An overhead vehicle carries its battery in a bay below its deck. Design the bay's far wall, through which the pack must be able to leave. Heights are measured down from the deck's top face, and widths from the vehicle's middle.

Neighbours, all aluminium and joined for good:
- deck, underside at 6 mm
- floor, top face at 165 mm
- end plates, inner faces at ±156 mm

The pack's section, which passes straight through:
- body ±137.5 mm wide, from 28 to 147 mm down
- side rails out to ±150 mm, from 110 to 133 mm down
- top ridge from 6 to 97 mm right of the middle, up to 16 mm down

The wall shares a 200 N load hung under the floor; allow half. Hands reach through the opening. The drum for deburring takes pieces up to 300 mm. Five a year.

The wall is a frame around a hole, so I cut it from 3 mm 5052 sheet by laser: 312 x 159 mm, filling the space between deck, floor and end plates. The alloy welds well to its neighbours.

The opening follows the pack's section with 1.5 mm of play all round, and its outer corners have the same radius. The six corners that point into the opening, beside rails and ridge, are cut square, and the file breaks them too. One outline therefore passes body, rails and ridge.

The narrowest places are beside the side rails, where 4.5 mm is left at each end. With 100 N on the wall, two such strips carry 100 / (2 x 4.5 x 3) = 3.7 MPa in tension, and the end plates are welded along them. Above the ridge 8.5 mm remains, and below the body 16.5 mm. This lower strip is stressed most: 100 N in the middle of its 278 mm bend it with 100 x 278 / 4 / (3 x 16.5² / 6) = 51 MPa, with its ends taken as hinged and no help from the floor. Even fully softened by welding, 5052 yields at no less than 65 MPa, so it holds.

At 312 mm the piece is too long for the drum. Its edges are broken by 0.3 mm with file and brush before welding, on both faces, because hands and packs pass through.

CAD program (FreeCAD, mm):

```python
"""Bay wall. The far wall, open like the near one so that the next pack can push this one out."""

import FreeCAD as App
import Part
from FreeCAD import Vector

PLATE_T = 6
BOX_LOW_H, BAY_HALF, BAY_T = -168, 156, 3
PACK_HALF = 137.5
PACK_HS = (-147, -28)
PACK_PLAY = 1.5
PACK_H = sum(PACK_HS) / 2
PACK_RAIL_X, PACK_RAIL_HS = 150, (-133, -110)
RIDGE_XS = (6, 97)
RIDGE_H = -16
EDGE_BREAK = 0.3  # 0.2 to 0.5, filed and brushed by hand on pieces that are too long for the tumbler


def block(xs, ys, zs):
    return Part.makeBox(xs[1] - xs[0], ys[1] - ys[0], zs[1] - zs[0], Vector(xs[0], ys[0], zs[0]))


def break_edges(part, by):
    """Breaks the cut edges on both sides of a sheet's flats."""
    skin = sorted(part.Faces, key=lambda face: face.Area)[-2:]
    return part.makeChamfer(by, [edge for face in skin for edge in face.Edges])


def pack_opening(part):
    """Cuts the battery's outline through a wall of the bay."""
    for xs, hs in (((-PACK_HALF, PACK_HALF), PACK_HS), ((-PACK_RAIL_X, PACK_RAIL_X), PACK_RAIL_HS), (RIDGE_XS, (PACK_H, RIDGE_H))):
        opening = block((xs[0] - PACK_PLAY, xs[1] + PACK_PLAY), (-BAY_T - 1, 1), (hs[0] - PACK_PLAY, hs[1] + PACK_PLAY))
        corners = [edge for edge in opening.Edges if edge.BoundBox.YLength > 1]
        part = part.cut(opening.makeFillet(PACK_PLAY, corners))
    return part.removeSplitter()


part = block((-BAY_HALF, BAY_HALF), (-BAY_T, 0), (BOX_LOW_H + BAY_T, -PLATE_T))
part = pack_opening(part)
part = break_edges(part, EDGE_BREAK)

result = part
Part.show(result)
```
